Two range sensors look out through the front skin of a white delivery robot, and each opening needs a neat dark edge. The skin is 3 mm thick ABS blend with 15 mm holes, 28 mm apart.

Take the skin's outer face as zero. Each sensor has a round nose of 12 mm that comes from behind, on the hole's axis, and ends 0.5 mm below that face. It is mounted on its own two screws, 2.9 mm in 3.2 mm holes, which sit 14 mm apart and 15 mm to one side of the nose. It must not touch the bezel or be held by it. The bezel goes in from outside by hand and must cover the hole's edge. Cleaning cloths will pass over it daily. Quantity: 3,000 a year.

It is a ring with a rim, moulded in black ABS, which bonds well to the skin and needs no paint.

The sleeve is 14.9 mm outside, 0.05 mm free all round in the hole, and as deep as the skin, 3 mm. Its last half millimetre tapers to 14.4 mm so that it finds the hole by hand. The bore is 13 mm, which leaves 0.5 mm round the sensor's nose when both are centred. The play in the screw holes lets the nose sit up to 0.35 mm off its axis, and the bezel can sit 0.05 mm off, so 0.1 mm is left at worst. A 12.4 mm bore would leave only 0.2 mm when centred, and the two could touch. The sleeve wall is 0.95 mm, and the sensor can be taken out without disturbing the bezel.

The rim is 17.5 mm across and covers the edge of the hole by 1.25 mm. It stands only 1 mm proud, and its outer edge is bevelled so that a cloth slides over it. The mouth flares from 13 to 13.6 mm. Two rims side by side leave 10.5 mm of skin between them.

The part in CadQuery (millimetres):

```python
"""Sensor bezel."""

import cadquery as cq

WALL = 3
BEZEL_D = 17.5
BEZEL_SEAT = 15
SONAR_D = 12

result = (
    cq.Workplane("XZ")
    .polyline([
        (SONAR_D / 2 + 0.5, 0.4),
        (SONAR_D / 2 + 0.5, -WALL),
        (BEZEL_SEAT / 2 - 0.3, -WALL),
        (BEZEL_SEAT / 2 - 0.05, -WALL + 0.5),
        (BEZEL_SEAT / 2 - 0.05, 0),
        (BEZEL_D / 2, 0),
        (BEZEL_D / 2, 0.6),
        (BEZEL_D / 2 - 0.5, 1),
        (SONAR_D / 2 + 0.8, 1),
    ])
    .close()
    .revolve(360, (0, 0, 0), (0, 1, 0))
)
```
